Design the hollow shaft that takes 25 N m from a sliding plunger to a bevel gear, in sewage 10 m deep. z = 0 is the gears' crossing point, outboard positive.

**Outside:** 40 mm bore bearings, 7 wide, start at z = -48.9 and 36.5. Lip seals for 40 mm, 7 wide, run outside both and start at z = -58.5 and 45.5. The shaft ends at z = -63 and 59. The gear, 40 mm bore with a 5 × 5 × 14 key, sits from z = 21.5 to 36; one pinion may load it with 840 N at z = 20. Two pinions' end screws come within 19.3 mm of the axis around z = 0.

**Inside:** a 24.92 mm rod slides 12 mm at each end, each in a 25 × 28 × 12 bush, a 2.5 mm O-ring and a 25 × 32 × 5/7 wiper. An 18 mm stem joins the rods, with two opposite round-ended 6 mm keys reaching 11.5 mm from the axis. At full pull they must leave their ways at z = 26 and rest a quarter turn on. A 24 mm spring seats at z = 12.

Sewage pits hardenable stainless, so the shaft is 316. As 316 is soft under a seal lip, the lands are ground to 39.88 mm and get 0.04 mm of hard chrome. The bearings still pass over them to their 40.01 mm journals.

A 43 mm collar locates gear and inner bearing. Between them the shaft is waisted to 32 mm, which clears the pinion screws by 3.3 mm. The wall there is 3 mm. The torque enters and leaves outboard of the waist, so it sees only bending: 11 N m / 1,815 mm³ = 6 MPa.

Each end is bored in steps for wiper, O-ring and bush, in that order from outside. An inner land from z = 12 to 26 seats the spring, stops the plunger and carries two broached keyways.

Two grooves 4 mm wide lie between the keyways. They let grease and air pass during a stroke, and their mouths catch the tips of the 6 mm keys when the plunger is parked.

The model, in OpenSCAD:

```openscad
// Input shaft.

$fn = 360;
EPS = 0.01;

LEAD = 0.5;  // lead-in and edge chamfer
SEAL_LEAD = 1;  // lead-in that a seal passes
JOURNAL_PRESS = 0.01;
END_PLAY = 0.1;  // of the shaft, at the inner bearing, which the gear doesn't thrust against
LAND_RELIEF = 0.12;
KEY_PRESS = 0.02;
SLIDE_PLAY = 0.08;
INPUT_BEARING = [40, 52, 7];  // 6808: bore, outside, width
INPUT_JOURNAL = INPUT_BEARING[0] + JOURNAL_PRESS;
INPUT_LAND_D = INPUT_BEARING[0] - LAND_RELIEF;
INPUT_NOSE_D = 37.4;  // the lead-in of 25 degrees that the seal's lip asks for
INPUT_NOSE_L = 2.6;
SLIDE_GROOVE_W = 3.3;
SLIDE_GLAND = 2.14;
GUIDE_BUSH = [25, 28, 12];  // ISO 3547 in plastic: bore, outside, length
WIPER = [25, 32, 5];  // a press-in rod wiper: bore, outside, length
WIPER_LIP = 2;
SHIM = 0.5;  // each is picked from 0.3 to 0.8: a gear's shim sets its mesh, then a bearing's shim the end play
INPUT_KEY = [5, 14, 3, 2.3];
DRIVE_KEY = [6, 20, 3.5, 2.8];
APEX_NOSE = -64;
APEX_FACE = 58;
APEX_RIB = 2;
SEAL_DEPTH = 12.5;  // of the seal's floor under the face
INNER_SEAL_Z = APEX_NOSE + SEAL_DEPTH;
OUTER_SEAL_Z = APEX_FACE - SEAL_DEPTH;
INNER_SHOULDER = INNER_SEAL_Z + APEX_RIB;
INNER_BEARING_Z = INNER_SHOULDER + SHIM + END_PLAY;
OUTER_BEARING_Z = OUTER_SEAL_Z - APEX_RIB - INPUT_BEARING[2];
INPUT_ENDS = [APEX_NOSE + 1, APEX_FACE + 1];
INPUT_COLLAR_D = 43;
INPUT_WAIST_D = 32;
INPUT_WAIST = [-39, -28, 10, 15.5];
INPUT_LANDS = [INNER_SHOULDER, OUTER_BEARING_Z + INPUT_BEARING[2] + LEAD];  // where the journals step down to the seals' lands
APEX_GEAR_FRONT = 21.5;
APEX_GEAR_BACK = OUTER_BEARING_Z - SHIM;
INPUT_KEY_Z = (APEX_GEAR_FRONT + APEX_GEAR_BACK) / 2;
GUIDE_D = GUIDE_BUSH[0] - SLIDE_PLAY;
STEM_D = 18;
STEM_WAY_D = 18.5;
SPRING_ROOM_D = 26;
SPRING_SEAT = 12;
KEYWAY_END = 26;
WIPER_DEPTH = WIPER[2] + WIPER_LIP + LEAD;  // from an end of the shaft; the lip stays inside it
BUSH_DEPTH = WIPER_DEPTH + SLIDE_GROOVE_W;  // the O-ring lies between the two
REST_TURN = 90;
BYPASS = [25, 4];

// Outlines of (radius, z)
INPUT_OUTSIDE = [
    [INPUT_NOSE_D / 2, INPUT_ENDS[0]],
    [INPUT_LAND_D / 2, INPUT_ENDS[0] + INPUT_NOSE_L],
    [INPUT_LAND_D / 2, INPUT_LANDS[0]],
    [INPUT_JOURNAL / 2, INPUT_LANDS[0]],
    [INPUT_JOURNAL / 2, INNER_BEARING_Z + INPUT_BEARING[2]],
    [INPUT_COLLAR_D / 2, INNER_BEARING_Z + INPUT_BEARING[2]],
    [INPUT_COLLAR_D / 2, APEX_GEAR_FRONT],
    [INPUT_JOURNAL / 2, APEX_GEAR_FRONT],
    [INPUT_JOURNAL / 2, INPUT_LANDS[1]],
    [INPUT_LAND_D / 2, INPUT_LANDS[1]],
    [INPUT_LAND_D / 2, INPUT_ENDS[1] - INPUT_NOSE_L],
    [INPUT_NOSE_D / 2, INPUT_ENDS[1]]
];
INPUT_WAIST_CUT = [
    [INPUT_COLLAR_D / 2, INPUT_WAIST[0]],
    [INPUT_WAIST_D / 2, INPUT_WAIST[1]],
    [INPUT_WAIST_D / 2, INPUT_WAIST[2]],
    [INPUT_COLLAR_D / 2, INPUT_WAIST[3]],
    [INPUT_COLLAR_D / 2 + EPS, INPUT_WAIST[3]],
    [INPUT_COLLAR_D / 2 + EPS, INPUT_WAIST[0]]
];
// (radius, depth from an end of the shaft)
GLAND_BORE = [
    [WIPER[1] / 2 + LEAD, 0],
    [WIPER[1] / 2, LEAD],
    [WIPER[1] / 2, WIPER_DEPTH],
    [GUIDE_D / 2 + SLIDE_GLAND + LEAD, WIPER_DEPTH],
    [GUIDE_D / 2 + SLIDE_GLAND, WIPER_DEPTH + LEAD],
    [GUIDE_D / 2 + SLIDE_GLAND, BUSH_DEPTH],
    [GUIDE_BUSH[1] / 2, BUSH_DEPTH + SEAL_LEAD],
    [GUIDE_BUSH[1] / 2, BUSH_DEPTH + GUIDE_BUSH[2]],
    [SPRING_ROOM_D / 2, BUSH_DEPTH + GUIDE_BUSH[2]]
];
INPUT_GUIDE_GLAND = [for (p = GLAND_BORE) [p[0], INPUT_ENDS[0] + p[1]]];
INPUT_KNOB_GLAND = [for (p = GLAND_BORE) [p[0], INPUT_ENDS[1] - p[1]]];
INPUT_STEM_WAY = [
    [SPRING_ROOM_D / 2, SPRING_SEAT],
    [STEM_WAY_D / 2 + LEAD, SPRING_SEAT],
    [STEM_WAY_D / 2, SPRING_SEAT + LEAD],
    [STEM_WAY_D / 2, KEYWAY_END],
    [SPRING_ROOM_D / 2, KEYWAY_END]
];

function reversed(points) = [for (i = [len(points) - 1 : -1 : 0]) points[i]];

// Half the section of the turned shaft.
module section() {
    difference() {
        polygon(concat(INPUT_OUTSIDE, INPUT_KNOB_GLAND,
                       reversed(concat(INPUT_GUIDE_GLAND, INPUT_STEM_WAY))));
        polygon(INPUT_WAIST_CUT);
    }
}

// A closed keyway, sunk from the crown of a shaft of diameter d, toward +x.
module key_seat(key, d, z) {
    width = key[0] - KEY_PRESS;
    translate([d / 2 - key[2], 0, z])
        rotate([0, 90, 0])
            linear_extrude(height = key[2])
                hull()
                    for (side = [-1, 1])
                        translate([side * (key[1] - width) / 2, 0])
                            circle(d = width);
}

difference() {
    rotate_extrude() section();
    key_seat(INPUT_KEY, INPUT_BEARING[0], INPUT_KEY_Z);
    translate([0, 0, SPRING_SEAT - EPS])
        linear_extrude(height = KEYWAY_END - SPRING_SEAT + 2 * EPS) {
            square([STEM_D + 2 * DRIVE_KEY[3], DRIVE_KEY[0] + SLIDE_PLAY], center = true);
            rotate(REST_TURN) square(BYPASS, center = true);
        }
}
```
